A white cover is wanted for the left flank of a driverless truck, 120 a year. It lies on a flat 8 mm steel side plate and should stand 10 mm proud of it, level with the front cover. Positions are in mm behind the front cover's rear edge, then above the floor. The plate has 5.5 mm screw holes at 28 / 330, 28 / 640, 28 / 1,070 and 370 / 1,125, reached from inside. A window at 60 to 155 / 690 to 950 must still let warm air out but keep fingers from the electrics. The battery's opening, from 263 back and 110 to 978 high, stays free. Above, the top cover's rim starts at 1,128 and rises 6° rearward. No screw may show.

The plate is flat and the cover stands 10 mm proud, so 10 mm ABS sheet gives the whole thickness. It is routed to outline, with no mould and no ribs behind.

The outline is a tall panel ahead of the battery's opening, with an arm that runs back above it under the top cover's rim. A slit about 17 mm wide parts the two for some 70 mm, and both stay about 50 mm clear of the opening. The outer edge has a 2.5 mm bevel, which leaves no sharp corner where people pass.

Two bent slots lie wholly over the plate's window. They are 8 mm wide: air passes and a finger doesn't.

For hidden screws, four 6 mm holes are drilled from behind, 7.5 mm deep, and take M5 inserts 6 mm long. That leaves 2.5 mm of sheet in front of each, so the face stays whole.

The model, in CadQuery:

```python
"""Left side cover, drawn flat: z = 0 lies on the steel plate, y is the height above the floor.

The first number of each point counts rearward from 330 mm ahead of the front cover's rear edge, so 358 here is 28 in the brief.
The mirroring at the end turns rearward to -x, and that edge lies at x = -330.
"""

import math
import cadquery as cq

HALF = 400
SIDE_EDGE = [(339, 1127), (792, 1175), (748, 1084), (476, 990), (470, 970), (545, 996), (462, 356), (432, 322), (339, 280)]
GILL = [(436, 922), (474, 942), (466, 858), (418, 822)]
GILL_STEP, GILL_WIDTH, SIDE_BEVEL = (-18, -122), 8, 2.5
SIDE_SCREWS = [(358, 330), (358, 640), (358, 1070), (700, 1125)]
STEEL = 390


def gill_lines():
    return [[(y + k * GILL_STEP[0], z + k * GILL_STEP[1]) for y, z in GILL] for k in range(2)]


def make_right_side_cover():
    part = (
        cq.Workplane("XY")
        .polyline(SIDE_EDGE)
        .close()
        .extrude(HALF - STEEL)
        .edges("|Z")
        .fillet(6)
        .faces(">Z")
        .edges()
        .chamfer(SIDE_BEVEL)
    )
    for line in gill_lines():
        for a, b in zip(line, line[1:]):
            angle = math.degrees(math.atan2(b[1] - a[1], b[0] - a[0]))
            slot = (
                cq.Workplane("XY")
                .center((a[0] + b[0]) / 2, (a[1] + b[1]) / 2)
                .slot2D(math.dist(a, b) + GILL_WIDTH, GILL_WIDTH, angle)
                .extrude(HALF - STEEL)
            )
            part = part.cut(slot)
    screws = cq.Workplane("XY").pushPoints(SIDE_SCREWS).circle(6 / 2).extrude(7.5)
    return part.cut(screws)


result = make_right_side_cover().mirror("YZ")
```
